- Passes the pull of one central screw to a pulley, which it pushes along the shaft onto a cone.
- Datum: the shaft's free end. The shaft is 24 across, with an M8 centre thread whose mouth is countersunk to 12.2.
- The pulley's seat is a flat ring, 24.2 inside and 29 outside, 8.5 behind the shaft's end. It lies at the bottom of a 29 mm bore. From pulley to pulley it shifts by 0.7 either way.
- Force 9 kN, from tightening to 25 Nm; undone and redone over the years.
- No more than 10 mm may stand out past the shaft's end.
- It turns at 3000 rpm. 6,000 a year.

The cap must reach past the shaft's end to a ring behind it, so it is a cup, turned from bar. It slides over the shaft with a 24.2 recess, which centres it, and at 28.6 outside it enters the pulley's 29 bore.

Its rim presses on the seat with 9 kN over about 138 mm², or 65 MPa. The screw's head turns under that load each time it is tightened, so I take 42CrMo4, hardened and tempered.

Between floor and shaft end there are 1.4 mm, twice the pulley's scatter, so the cap never bottoms on the shaft before the pulley is tight.

A countersunk M8 head keeps it short. The floor is only 3 thick; the tip of the head's cone passes through a 12.4 hole and dips into the shaft's countersink. In all, 4.4 mm stand out past the shaft.

The model, in build123d:

```python
"""Thrust cap.

Origin on the axis, on the cap's outer face, 4.4 outside the shaft's free end; z runs toward the pulley's seat.
The stations (..._Z) are counted the same way, but from the shaft's shoulder, 50 behind its free end.
"""

from build123d import *

END_L = 50
TEETH_Z = -47.5
RIM_T = 1
PULLEY_BORE = 24.2
PULLER_ROOM = 7
CAP_D = 28.6
CAP_GAP = 1.4
CAP_T = 3
CAP_HOLE = 12.4


def section(points):
    """Half section (r, z) to revolve; the corners marked by a third number are rounded."""
    with BuildSketch(Plane.XZ) as sketch:
        Polygon(*[p[:2] for p in points], align=None)
        for r, z, size in (p for p in points if len(p) == 3):
            fillet(sketch.vertices().sort_by_distance((r, z, 0))[0], size)
    return sketch.sketch


PULLEY_Z = TEETH_Z - RIM_T
CAP_SEAT_Z = PULLEY_Z + PULLER_ROOM
CAP_Z = -END_L - CAP_GAP - CAP_T
CAP_L = CAP_SEAT_Z - CAP_Z
SINK_D = 17.92  # ISO 10642 M8
CAP_OUTSIDE = [(SINK_D / 2 + 1, 0), (CAP_D / 2, CAP_T / 2), (CAP_D / 2, CAP_L - 0.5), (CAP_D / 2 - 0.5, CAP_L)]
CAP_RECESS = [(PULLEY_BORE / 2, CAP_L), (PULLEY_BORE / 2, CAP_T + 0.8), (PULLEY_BORE / 2 - 0.8, CAP_T), (CAP_HOLE / 2, CAP_T)]
CAP_SINK = [(SINK_D / 2, 0), (CAP_HOLE / 2, (SINK_D - CAP_HOLE) / 2)]

with BuildPart() as cap:
    revolve(section(CAP_OUTSIDE + CAP_RECESS + CAP_SINK[::-1]), Axis.Z)

result = cap.part
```
